A live copper bridge and a small wire loop hang under the flat plastic back of a connector in a battery's base, and this part must enclose both against water and touch, at up to 467 V. With the middle power contact as origin and the plastic's underside as z = 0, the bridge, 5.1 mm thick, joins the contacts at y = -22 and y = 0 and hangs 21.6 mm down; the loop joins two small contacts at x = ±9, y = 11; an earth contact in a 12 mm round tower at y = 22 must stay outside, as must a screw head 5.5 mm across at y = -38. The flat back is 37 mm wide, 45 mm is free below it, and the yearly need is 50,000. This back is a lock in two halves over a hollow, and the 0.2 mm split between them runs along x = 0 over its whole length.

An open box, moulded in flame-retardant PBT-GF30, does this in one piece. The grade insulates well and stays stiff, and the rim can be bonded to the plastic above.

The box is 32 mm wide, inside the 37 mm back. Lengthwise it runs from y = -34, 1.2 mm short of the screw head, to y = 17. That end would cut into the earth tower, so the rear wall curves inward round it on a circle that is 14 mm across at the rim and leaves 1 mm of air.

Height is 27 mm. With a 2.5 mm floor, 24.5 mm remains inside, 2.9 mm more than the bridge needs.

All walls are 2.5 mm, which also gives the adhesive a land of that width all round. The lock's split passes under that land at both ends, so a bonded rim alone would let water in through the hollow: the adhesive must also bed both halves on the connector, fill the split from end to end, and close the narrow gap round the earth contact in its tower, which leads into the same hollow. The sides have 1° of draft toward the floor, and the corners are rounded inside and out, so the wall stays even and the mould needs no slides.

The model, in FreeCAD:

```python
"""Bridge cap. Seals the bridge and the interlock loop to the lock of the base's socket."""

import math

import FreeCAD as App
import Part
from FreeCAD import Vector

DRAFT = 1
MOULD_WALL = 2.5
ROOT_R = 0.6
CONTACT_PITCH = 22
EARTH = (0, CONTACT_PITCH)
BRIDGE_CAP, BRIDGE_CAP_Y, BRIDGE_CAP_H, BRIDGE_CAP_NICK = (32, 51, 5), -8.5, 27, 15


def oblong(w, h, r, z, grow=0):
    x, y, r = w / 2 + grow, h / 2 + grow, r + grow
    arcs = [
        Part.makeCircle(r, Vector(sx * (x - r), BRIDGE_CAP_Y + sy * (y - r), z), Vector(0, 0, 1), a, a + 90)
        for sx, sy, a in ((1, 1, 0), (-1, 1, 90), (-1, -1, 180), (1, -1, 270))
    ]
    edges = []
    for arc, following in zip(arcs, arcs[1:] + arcs[:1]):
        edges += [arc, Part.makeLine(arc.Vertexes[-1].Point, following.Vertexes[0].Point)]
    return Part.Wire(edges)


def bridge_cap_form(inset):
    """The outside of the cap as a solid, or its inside; its rear wall passes round the earth contact's tower."""
    slope = math.tan(math.radians(DRAFT))
    z0 = inset - BRIDGE_CAP_H
    form = Part.makeLoft(
        [oblong(*BRIDGE_CAP, 0, -inset), oblong(*BRIDGE_CAP, z0, -inset + z0 * slope)], True, True
    )
    nick_r = BRIDGE_CAP_NICK / 2 + inset
    form = form.cut(
        Part.makeCone(nick_r, nick_r - BRIDGE_CAP_H * slope, BRIDGE_CAP_H, Vector(*EARTH, -BRIDGE_CAP_H))
    )

    # the two upright edges where the nick meets the rear wall
    sides = [
        e for e in form.Edges
        if e.BoundBox.ZLength > 1 and abs(e.CenterOfMass.x) < BRIDGE_CAP_NICK / 2
    ]
    form = form.makeFillet(MOULD_WALL + 1.5 - inset, sides)

    # the outline of the closed end
    end = [e for e in form.Edges if e.CenterOfMass.z < z0 + 0.01]
    return form.makeFillet(MOULD_WALL + ROOT_R - inset, end)


cap = bridge_cap_form(0).cut(bridge_cap_form(MOULD_WALL))

result = cap
Part.show(result)
```
